Design a cage for one row of crossed rollers in a linear guide; 8,000 a year.

- Rollers are 5 mm in diameter and 4.8 mm long. Neighbours lean 45° in opposite directions. Fit as many as the length allows, in an even number.
- The row runs between two steel bars whose faces are 1.0 mm apart. Each has a 90° V-groove whose root lies 3.5 mm from the roller line.
- Above and below, 5 mm from the roller line is free.
- At the end of travel, stop plates over the grooves stand 47.3 mm apart. The cage must not touch them in normal running, but they must catch it if it creeps. The 1.0 mm gap itself stays open past them.
- Rollers must stay in the cage, at their tilt, while the guide is stacked by hand.
- Grease, 5 to 50 °C.

Loose rollers would tip during assembly, so each one snaps into its own pocket. Nylon suits this: it flexes at the snap and slides on greased steel.

The cage is a 0.8 mm strip in the gap between the bars, with a 3.6 mm square bar set on its corner in the grooves. The bar gives the pockets depth and is what meets the stop plates. Eight rollers at 5.5 mm pitch make it 44.8 mm long, with 2.5 mm to spare; ten would not fit.

Pockets are 5.1 mm wide, with jaws 4.7 mm apart to hold the roller and lips over its end faces to keep its tilt. Only 0.4 mm of nylon remains between pockets, which is acceptable because the cage carries no working load. The mould parts in the middle of the strip, and each pocket is open opposite its jaws, so it needs no slides.

CAD program (CadQuery, mm):

```python
"""Roller spacer. A cage that keeps each roller captive at its tilt; it fits either way round.

The origin is on the roller line, at mid-length. X runs along the row, Y is up in the guide, and Z runs across the gap from bar to bar."""

import math
import cadquery as cq

ROLLER_D, ROLLER_L, ROLLERS = 5, 4.8, 8         # the most that fit between the stop plates, in an even number
ROLLER_PITCH = 5.5                              # leaves the bar 2.5 of play between the stop plates
SPACER_T, SPACER_H, SPACER_END = 0.8, 9, 1      # the cage's strip runs in the gap between guide and rail
SPACER_BAR, SPACER_WEB = 3.6, 0.6               # its square bar runs in the V-grooves and meets the stoppers
POCKET_D, POCKET_L, POCKET_MOUTH = ROLLER_D + 0.1, ROLLER_L + 0.1, ROLLER_D - 0.3     # a roller snaps in through the mouth
POCKET_LIPS, POCKET_DRAFT = 6.4, 5              # between the two lips that lie over a roller's end faces
ROLLER_XS = [(k - (ROLLERS - 1) / 2) * ROLLER_PITCH for k in range(ROLLERS)]
ROLLER_TILTS = [45 * (-1) ** k for k in range(ROLLERS)]
SPACER_BAR_L = 2 * (ROLLER_XS[-1] + SPACER_WEB) + POCKET_D
SPACER_L = SPACER_BAR_L + 2 * SPACER_END


def roller_pocket():
    """The room for a roller whose axis leans from Z toward +Y. Four jaws hold it round its side, and two lips by its end faces."""
    lean = POCKET_D * math.tan(math.radians(POCKET_DRAFT))
    pocket = (
        cq.Workplane("XY")
        .circle(POCKET_D / 2)
        .extrude(POCKET_L / 2, both=True)
        .union(cq.Workplane("XY").box(POCKET_MOUTH, 2 * POCKET_D, POCKET_L))
        .rotate((0, 0, 0), (1, 0, 0), -45)
        .union(cq.Workplane("XY").box(POCKET_MOUTH, POCKET_LIPS, POCKET_D))
    )
    for side in (-1, 1):                                    # open opposite each jaw, so that the mould has no undercut
        opening = (
            cq.Workplane("YZ")
            .polyline([(0, 0), (side * POCKET_D, side * POCKET_D), (-side * lean, side * POCKET_D)])
            .close()
            .extrude(POCKET_D / 2, both=True)
        )
        pocket = pocket.union(opening)
    return pocket


pocket = roller_pocket()
spacer = (
    cq.Workplane("XY")
    .box(SPACER_L, SPACER_H, SPACER_T)
    .edges("|Z")
    .fillet(SPACER_END)
    .union(
        cq.Workplane("XY")
        .box(SPACER_BAR_L, SPACER_BAR, SPACER_BAR)
        .rotate((0, 0, 0), (1, 0, 0), 45)
    )
)
for x, tilt in zip(ROLLER_XS, ROLLER_TILTS):
    spacer = spacer.cut(pocket.rotate((0, 0, 0), (0, 0, 1), 0 if tilt > 0 else 180).translate((x, 0, 0)))

result = spacer
```
